- Holds the top of a pipette together and carries its turning finger rest. Heights in mm from the panel's deck, on which the nut is tightened.
- Frame neck: M15 × 0.75 outside, up to 10.5, through a 15.3 hole in the deck.
- Finger rest: underside at 0.25, shoulder at 12. The bore between them is 17.6 at its narrowest, 3.25 up, and widens to 17.8 at the shoulder. A recess 21 across and 1.5 deep lies above that. It must turn freely but not lift off.
- Clutch hub inside: flange 12 across with its top at 12, then a tube 10.1 across. The hub turns and is pushed up with up to 11 N.
- Volume wheel: underside at 13.9.
- The finger pushes the rest up with 40 N, 20 from the axis.
- Steam at 121 °C; must come undone for repair.
- 20,000 a year.

One sleeve does four jobs: it clamps, guides the rest, and holds down rest and hub.

Its outside, 17.3 to 17.5 mm, is the rest's journal with at least 0.1 mm a side. At the top an outward flange, 20.5 mm across and 1.5 mm thick, lies in the rest's recess and keeps it down. An inward lip with a 10.6 mm hole holds the hub's flange and lets its tube through. The top at 13.5 mm stays 0.4 mm below the wheel.

Only 1.1 mm of wall remains outside the thread at the foot. The finger's 40 N × 20 mm = 800 N·mm would bend that ring with about 4 MPa, so it is ample for PPS-GF40. This material also keeps its clamping through steam better than PP would.

It is moulded on a core that unscrews. Two notches in the flange take a spanner, since the nut has no free outside to grip.

The model, in FreeCAD:

```python
"""Neck nut."""

import FreeCAD as App
import Part
from FreeCAD import Vector

HANDLE_L = 97.5
NECK_THREAD = 15
CLUTCH_H = 97
CLUTCH_L = 3.5
HUB_H = CLUTCH_H + CLUTCH_L
HUB_FLANGE = 9
NECK_NUT_LIP = HUB_H + HUB_FLANGE - HANDLE_L
REST_L = 13.5
REST_BORE = 8.85

# Clamps panel and handle to the frame, and is the finger rest's journal
thread, lip, r = NECK_THREAD / 2, NECK_NUT_LIP, REST_BORE - 0.1
journal = Part.makeCone(r - 0.12, r, lip)
flange = Part.makeCylinder(10.25, REST_L - lip, Vector(0, 0, lip))
nut = journal.fuse(flange)
nut = nut.cut(Part.makeCylinder(thread, lip))
nut = nut.cut(Part.makeCylinder(5.3, REST_L))
for x in (-10.25, 10.25):  # for a spanner
    nut = nut.cut(Part.makeBox(2, 2, 3, Vector(x - 1, -1, REST_L - 1.5)))

result = nut.removeSplitter()
Part.show(result)
```
